Job: close the back of a prosthetic hand over its controller board, and shield the knuckles from behind. It takes everyday knocks, sweat and rain. 300 a year.

Positions are X from the wrist's axis and height above the wrist plug's end.
- The frame has M2 threads at (-33.4, 86) and (30.8, 86), on a face 7 mm behind the axis, and at (-12.8, 36.6) and (14, 29.6), on a face 8.5 mm behind it.
- The board, 52 × 28 mm, is centred at (0, 55), its rear face 10 mm behind the axis.
- The soft palm cover ends 3 mm behind the axis in a lip 2.2 mm wide, which this part must press down.
- Finger axles: (-30.8, 107.7), (-9.6, 108.7), (11.6, 107.7) and (30.7, 106.5), lying 7.5, 4.5, 7.5 and 6 mm in front of the axis. The finger roots sweep 15.6 mm round them, 14.6 at the last.
- The wrist is 44 mm across, and its top lies at a height of 25.8 mm.

The shell continues the palm's rounded outline with a 1.5 mm wall. Sintered PA12 is tough enough for knocks at that thickness, and at 300 a year it saves a large mould.

Four posts inside reach down to the frame's two levels. Each M2 head is sunk in a 4.3 mm hole and bears on 1.5 mm of nylon, so no screw stands out. The same screws press the front edge onto the palm cover's lip. From a height of 33 mm up, that edge is thickened inward to 2.2 mm, so that it covers the lip's full width.

Behind the knuckles the wall runs on 13 mm past the palm's arched end, as a guard. Its inside stands at least 16.3 mm from the large fingers' axles, 0.7 mm more than they sweep. Behind the middle 8 mm of the little finger's root it is relieved to 15.1 mm round the axle, 0.5 mm more than the sweep; beside that, where the root is rounded, 0.3 mm is left. A ledge under the knuckles roofs the space over the board, but alone it wouldn't close it: the palm cover is open behind each finger, and the frame's top edge, 3.5 to 7 mm behind the axis, lies 1.6 to 2.5 mm below the ledge, so rain could run over it onto the board. So a rib 1.5 mm thick hangs from the ledge, 2 mm behind the frame, down to a height of 92 mm. A strip of closed-cell silicone foam, 3.5 mm wide and 3 mm thick, is glued on the rib's front from wall to wall, flush with its lower edge, and the screws squeeze it by a third against the frame's back. Right under the ledge, the strip would be sheared as the shell slides on from behind. Past both ends of the frame's top edge, 1 to 3 mm stay open to the shell's wall, and water that the strip holds back can run down there. So the board's designer is asked to have the board lacquered too, and its sockets filled with silicone grease. At the wrist a 44.4 mm opening leaves 0.2 mm all round.

The part in build123d (millimetres):

```python
"""Back shell. Its top stands behind the knuckles as a guard."""

import math
from collections import namedtuple
from functools import cache
from build123d import *

CUT, KEEP = Mode.SUBTRACT, Mode.INTERSECT
X, Y, Z = Vector(1, 0, 0), Vector(0, 1, 0), Vector(0, 0, 1)
SIDES = (1, -1)
MOTOR_Z = 8.5
Size = namedtuple("Size", "half cheek lobe back motor_d motor_l top keel lane seat set_screw gearhead terminals window spigot cap_pin sides")
LARGE = Size(10, 6.3, 1.8, 15.4, 10, 38.5, 51.5, 1.2, (3.8, 2.4), seat=MOTOR_Z, set_screw=11, gearhead=14.6, terminals=3.6, window=2.6, spigot=3.9, cap_pin=2, sides=(1,))
SMALL = Size(8.1, 5.2, 1.3, 14.4, 8, 29.2, 37.5, 2.2, (3, 3), seat=5, set_screw=6.7, gearhead=11, terminals=2.2, window=2.1, spigot=3.2, cap_pin=1.6, sides=SIDES)
Finger = namedtuple("Finger", "at splay length size")
FINGERS = {
    "index": Finger((-30.8, -7.5, 107.7), -5, 58.5, LARGE),
    "middle": Finger((-9.6, -4.5, 108.7), 0, 62, LARGE),
    "ring": Finger((11.6, -7.5, 107.7), 5, 58.5, LARGE),
    "little": Finger((30.7, -6, 106.5), 5.5, 43.5, SMALL),
}
PALM = [(22.6, -25.5, 24, -14, 13, 2.2, 2.2, 0, 0), (24, -27.3, 26.8, -18, 16, 2.3, 2.3, 0, 0), (26, -29, 29, -21.2, 18.6, 2.5, 2.4, 0, 0), (29, -31, 30.8, -22.8, 20, 2.7, 2.5, 0, 0),
        (34, -33.4, 32.6, -23.2, 20.6, 3, 2.6, 0, 0.4), (41, -35.8, 34, -22.6, 20.6, 3.3, 2.7, 0.5, 2.2), (50, -38, 35.4, -20.6, 20.2, 3.7, 2.8, 2.8, 3.4),
        (56, -38.8, 36, -19, 19.7, 4, 2.8, 5.4, 3), (62, -39.1, 36.6, -17.6, 19.2, 4.3, 2.9, 5, 2), (69, -39.6, 37.1, -16.6, 18.5, 4.6, 3, 0.8, 0.8),
        (80, -40.3, 37.6, -16.3, 17.2, 5, 3.1, 0, 0.2), (90, -40.8, 37.8, -16.5, 15.8, 5, 3.3, 0, 0), (95, -40.7, 38, -15.7, 15, 5, 3.5, 0, 0), (99, -40.4, 38.2, -14.2, 14.5, 5, 3.6, 0, 0),
        (105, -40.2, 38, -13, 14.2, 5, 3.8, 0, 0), (118, -39.6, 37.6, -13, 13.8, 5, 3.8, 0, 0)]
PAD_X, PAD_SPREAD, HOLLOW_X, HOLLOW_SPREAD = -25, 15, 3, 15
ARCH_X, ARCH_TOP, ARCH_R, RIDGE = -8, 102.6, 400, ((-10.2, 0), (-18, -7))
SEAM_Y = 3
COVER_T = 1.2
SHELL_T = 1.5
LIP = 1
GUARD_TOP, GUARD_FRONT = 13.2, 8.8
WRIST_TOP = 25.8
FRAME_Y = (3.5, 7)
FOOT_TOP = 33
SPINE_BACK = 8.5
SPINE_TOP = 59
SHELL_SCREWS = [(-33.4, 86), (30.8, 86), (-12.8, 36.6), (14, 29.6)]
SHELL_SEAT = 1.5
SEAL_GAP, SEAL_END = 2, 92  # between the frame's back and the rib that presses a foam strip, 3.5 x 3, on it; height of the rib's lower edge
NECK_D = 44


def polar(radius, angle):
    return radius * math.cos(math.radians(angle)), radius * math.sin(math.radians(angle))


def both(half):
    return -half, half


def outline(corners):
    """A polygon; a corner's third number is its radius."""
    with BuildSketch() as sketch:
        Polygon(*[c[:2] for c in corners], align=None)
        for u, v, radius in (c for c in corners if len(c) == 3):
            fillet(sketch.vertices().sort_by_distance((u, v, 0))[0], radius)
    return sketch.sketch


def block(x, y, z, mode=Mode.ADD):
    with Locations((min(x), min(y), min(z))):
        Box(*(abs(b - a) for a, b in (x, y, z)), align=Align.MIN, mode=mode)


def rod(d, at, along, length, mode=Mode.ADD):
    with Locations(Plane(at, z_dir=along)):
        Cylinder(d / 2, length, align=(Align.CENTER, Align.CENTER, Align.MIN), mode=mode)


def hole(d, at, along, depth, lead_in=0.0):
    rod(d, at, along, depth, CUT)
    if lead_in:
        with Locations(Plane(at, z_dir=along)):
            Cone(d / 2 + lead_in, d / 2, lead_in, align=(Align.CENTER, Align.CENTER, Align.MIN), mode=CUT)


def section(z, x0, x1, y0, y1, mid, n_front, n_back, pad=0.0, hollow=0.0):
    """A level outline, widest at y = mid; n is 2 for an ellipse and more for a fuller shape."""
    edges = []
    for way, deep, n in ((1, y0 - mid, n_front), (-1, y1 - mid, n_back)):
        points = []
        for k in range(17):
            c, s = polar(1, k * 180 / 16)
            reach = (abs(c) ** n + abs(s) ** n) ** (-1 / n)
            x = (x0 + x1) / 2 - way * (x1 - x0) / 2 * c * reach
            relief = hollow * math.exp(-((x - HOLLOW_X) / HOLLOW_SPREAD) ** 2) - pad * math.exp(-((x - PAD_X) / PAD_SPREAD) ** 2)
            points.append(Vector(x, mid + (deep + relief * (way > 0)) * s * reach, z))
        edges.append(Edge.make_spline(points, [-Y * way * (points[1] - points[0]).length, Y * way * (points[-1] - points[-2]).length], parameters=list(range(17)), scale=False))
    return Wire(edges)


def skin(rows, count=36, section=section):
    """A smooth solid through rows of section(), taken at even steps on curves that never overshoot."""
    steps = [math.hypot(b[0] - a[0], 2 * max(abs(v - u) for u, v in zip(a[1:5], b[1:5]))) for a, b in zip(rows, rows[1:])]
    rates = [[(v - u) / h for u, v in zip(a, b)] for a, b, h in zip(rows, rows[1:], steps)]
    slopes = [rates[0], *([2 * p * q / (p + q) if p * q > 0 else 0 for p, q in zip(a, b)] for a, b in zip(rates, rates[1:])), rates[-1]]
    wires = []
    for i in range(count):
        s, k = i * sum(steps) / (count - 1), 0
        while k < len(steps) - 1 and s > steps[k]:
            s, k = s - steps[k], k + 1
        t, h = s / steps[k], steps[k]
        wires.append(section(*[(1 + 2 * t) * (1 - t) ** 2 * a + t * (1 - t) ** 2 * h * p + t * t * (3 - 2 * t) * b + t * t * (t - 1) * h * q
                               for a, b, p, q in zip(rows[k], rows[k + 1], slopes[k], slopes[k + 1])]))
    return Solid.make_loft(wires)


@cache
def palm_skin(inset=0.0):
    """The palm, or a surface that lies inset under it."""
    rows = []
    for k, (z, x0, x1, y0, y1, *rest) in enumerate(PALM):
        lift, side = ((1, 0.45), (0.85, 0.6), (0.65, 0.8), (0.3, 1))[k] if k < 4 else (0, 1)
        rows.append((z + inset * lift, x0 + inset * side, x1 - inset * side, y0 + inset * side, y1 - inset * side, 0, *rest))
    return skin(rows, 34)


@cache
def under_arch(drop, bevel=True):
    """All that lies under the arch of the knuckles, with the bevel above the palm's ridge."""
    (y0, z0), (y1, z1) = RIDGE if bevel else ((-29, 0), (-29.5, -1))
    top = ARCH_R - drop
    corners = [(30, top), (y0 + drop * 0.4, top + z0), (y1 + drop * 0.4, top + z1), (-30, top - 25), (-30, top - 110), (30, top - 110)]
    with BuildPart() as part:
        revolve(Rot(0, -10, 0) * (Plane.YZ * outline(corners)), Axis.Y, 20)
    return Pos(ARCH_X, 0, ARCH_TOP - ARCH_R) * part.part


def knuckle(name):
    return Pos(FINGERS[name].at) * Rot(0, FINGERS[name].splay, 0)


def screw_seat(z):
    """y of the frame's back at a screw; the lower two stand on its thicker part."""
    return SPINE_BACK if z < SPINE_TOP else FRAME_Y[1]


deck = ARCH_TOP - 5
with BuildPart() as room:
    add(palm_skin(SHELL_T))
    add(Solid.make_box(100, 2 * SHELL_T, deck - FOOT_TOP, Plane((-50, SEAM_Y - SHELL_T, FOOT_TOP))) - palm_skin(COVER_T + LIP), mode=CUT)
    rib = Solid.make_box(100, SHELL_T, 20, Plane((-50, FRAME_Y[1] + SEAL_GAP, SEAL_END)))  # hangs from the ledge
    add(under_arch(0.2, False) - (under_arch(0.2 + SHELL_T, False) - rib), mode=CUT)
    for x, z in SHELL_SCREWS:
        rod(6.4, (x, screw_seat(z), z), Y, 20, CUT)
with BuildPart() as part:
    add(palm_skin())
    add(under_arch(-GUARD_TOP, False), mode=KEEP)
    block(both(50), (-30, SEAM_Y), (0, 130), CUT)
    add(room.part, mode=CUT)
    add(Solid.make_box(100, GUARD_FRONT, 30, Plane((-50, 0, deck))) - under_arch(0.1, False), mode=CUT)
    for name, finger in FINGERS.items():
        add(knuckle(name) * Solid.make_cylinder(finger.size.back + 0.7, finger.size.half, Plane((-finger.size.half / 2, 0, 0), z_dir=X)) - under_arch(0.1, False), mode=CUT)
    hole(NECK_D + 0.4, (0, 0, WRIST_TOP + 0.2), -Z, 10)
    for x, z in SHELL_SCREWS:
        hole(2.4, (x, screw_seat(z), z), Y, 20)
        hole(4.3, (x, screw_seat(z) + SHELL_SEAT, z), Y, 20)

result = part.part
```
